- Carries the full line current of a 40 A breaker and pulls a plunger on short circuit. 300,000 a year.
- Magnetic task: the plunger's spring holds up to 700 ampere-turns, and the trip needs an estimated 1,150. It must hold at 200 A and trip by 400 A.
- Datum: the coil's upright axis, and the inner face of the yoke's lower leg.
- Tube inside the coil: 6.8 mm.
- Yoke: legs 13.9 mm apart, its back 6.5 mm in front of the axis, open toward the rail, where the legs end 4.6 mm behind the axis.
- Lower joint: a 2.8 mm wire running across, 9.7 mm behind the axis and 1.1 mm below the datum. It ends 2.1 mm beyond the axis on the side away from the middle wall.
- Upper joint: a copper face 17.8 mm above the datum, flat from 4.8 to 10.1 mm behind the axis and reaching 7.4 mm toward the middle wall.
- The breaker may give off 7 W in all.

Holding at 200 A allows at most 700/200 = 3.5 turns, and tripping by 400 A needs at least 1,150/400 = 2.9. The leads should leave on opposite sides of the tube, which takes a half turn, so 3.5 turns it is.

- **Wire:** enamelled copper, 2.8 mm thick. That is 6.2 mm², or 6.5 A/mm² at 40 A. About 135 mm of it has 0.38 milliohm and gives off 0.6 W. It is stiff enough to need no bobbin flanges.
- **Coil:** 7 mm inside, to slip over the tube, and 12.6 mm outside, 0.2 mm short of the yoke's back. At 3 mm pitch it is 13.3 mm long, with 0.3 mm to each leg.
- **Lower lead:** it turns across behind the coil and lies against the other wire for nearly 4 mm, for a lap weld.
- **Upper lead:** it bends upward and meets the copper face end-on.
- **Ends:** stripped for welding. The lead bends have 1.6 mm inside radius.

The model, in CadQuery:

```python
"""Trip coil.

X points up, Y to the front and Z toward the middle wall.
The coil's axis lies at Y = 38.1, Z = 0, and the inner face of the yoke's lower leg at X = -15.4.
"""

import cadquery as cq

CONTACT = (4.6, 30.5)
TIP = (1, 4, 4)
FIXED_T = 1.2
WIRE_D, WIRE_R, COIL_D, COIL_H, COIL_R, COIL_PITCH, COIL_TURNS = 2.8, 3, 38.1, -13.7, 4.9, 3, 3.5
LINE_LEG = (COIL_H - WIRE_D, 28.4)
FIXED_H = CONTACT[0] - TIP[0] - FIXED_T / 2
COIL_LEADS = [[(COIL_H, LINE_LEG[1], 1.9), (COIL_H, LINE_LEG[1], -COIL_R), (COIL_H, COIL_D, -COIL_R)],
              [(COIL_H + COIL_PITCH * COIL_TURNS, COIL_D, COIL_R), (COIL_H + COIL_PITCH * COIL_TURNS, 31, COIL_R), (FIXED_H - FIXED_T / 2, 31, COIL_R)]]


def bent(path, radius):
    """Edges of two legs that meet at a right angle, with a rounded corner."""
    start, corner, end = [cq.Vector(*point) for point in path]
    a = corner + (start - corner).normalized() * radius
    b = corner + (end - corner).normalized() * radius
    return [
        cq.Edge.makeLine(start, a),
        cq.Edge.makeTangentArc(a, corner - start, b),
        cq.Edge.makeLine(b, end),
    ]


coil_plane = cq.Plane(origin=(COIL_H, COIL_D, 0), xDir=(0, 0, -1), normal=(1, 0, 0))
helix = cq.Wire.makeHelix(COIL_PITCH, COIL_PITCH * COIL_TURNS, COIL_R).moved(cq.Location(coil_plane))

path = cq.Wire.assembleEdges(
    bent(COIL_LEADS[0], WIRE_R) + helix.Edges() + bent(COIL_LEADS[1], WIRE_R)
)

result = (
    cq.Workplane("YX", origin=COIL_LEADS[0][0])
    .circle(WIRE_D / 2)
    .sweep(path, transition="transformed")
)
```
